Please close the long sides of our robot's cabinet, one piece per side, 100 a year. Each wall is flat for 336 mm either side of its middle and up to 256 mm above its bottom edge; beyond that it rounds away. Linings 8 mm thick on the cabinet's frame back the piece along its top and at both ends. Measured from the middle of the bottom edge, M5 button-head screws go into the frame at (0, 241), (±291, 241), (±321.5, 35) and (±321.5, 212). An emergency stop button for a 22.3 mm hole sits at (0, 189), with a 33 mm collar outside and a ring nut behind. People will hit it hard, and hands will brush the edges. The robot works indoors.

Backed along the top and both ends, a flat sheet is enough, with no folds. I take 5052 aluminium, 1.9 mm thick: it weighs 0.87 kg, so one person can hold it in place while the screws go in.

The outline is 669 x 255 mm. It ends 1.5 mm before the wall's rounded ends and 1 mm below the rounded top, so every edge lies flat. The top corners are rounded to 20 mm.

The seven screw holes are 6.5 mm for M5, which takes up the play of a welded frame. The button's hole is 52 mm below the middle top screw, so a blow on it goes quickly into the lining.

Everything is laser cut in one pass. The outline and the openings are then broken by 0.3 mm on both faces, because a raw edge cuts hands and powder coat thins on it.

The model, in CadQuery:

```python
"""Side panel. x runs along the wall from its middle, y up from the floor, with the panel's bottom edge at y = 326, and z out of the wall."""

import cadquery as cq

SHEET = 1.9
BUTTON_HOLE = 22.3
SIDE_BUTTON_Z = 515
CABINET = (323, 358)
CABINET_FOOT_Z = 326
PANEL_IN, PANEL_TOP, PANEL_R = 23.5, 581, 20
PANEL_TOP_SCREW, PANEL_SIDE_SCREW, PANEL_SCREW_Z = 67, 36.5, (361, 538, 567)


def top_screws(half):
    return [(x, PANEL_SCREW_Z[2]) for x in (PANEL_TOP_SCREW - half, 0, half - PANEL_TOP_SCREW)]


def panel_screws(half):
    return top_screws(half) + [(side * (half - PANEL_SIDE_SCREW), z) for side in (-1, 1) for z in PANEL_SCREW_Z[:2]]


def make_side_panel():
    half = CABINET[1]
    edge = half - PANEL_IN
    return (
        cq.Workplane("XY", origin=(0, CABINET_FOOT_Z, 0))
        .box(2 * edge, PANEL_TOP - CABINET_FOOT_Z, SHEET, centered=(True, False, False))
        .edges("|Z").edges("<Y").fillet(1)
        .edges("|Z").edges(">Y").fillet(PANEL_R)
        .faces(">Z").workplane(origin=(0, 0, 0))
        .pushPoints(panel_screws(half)).circle(3.25)
        .pushPoints([(0, SIDE_BUTTON_Z)]).circle(BUTTON_HOLE / 2)
        .cutThruAll()
    )


result = make_side_panel()
```
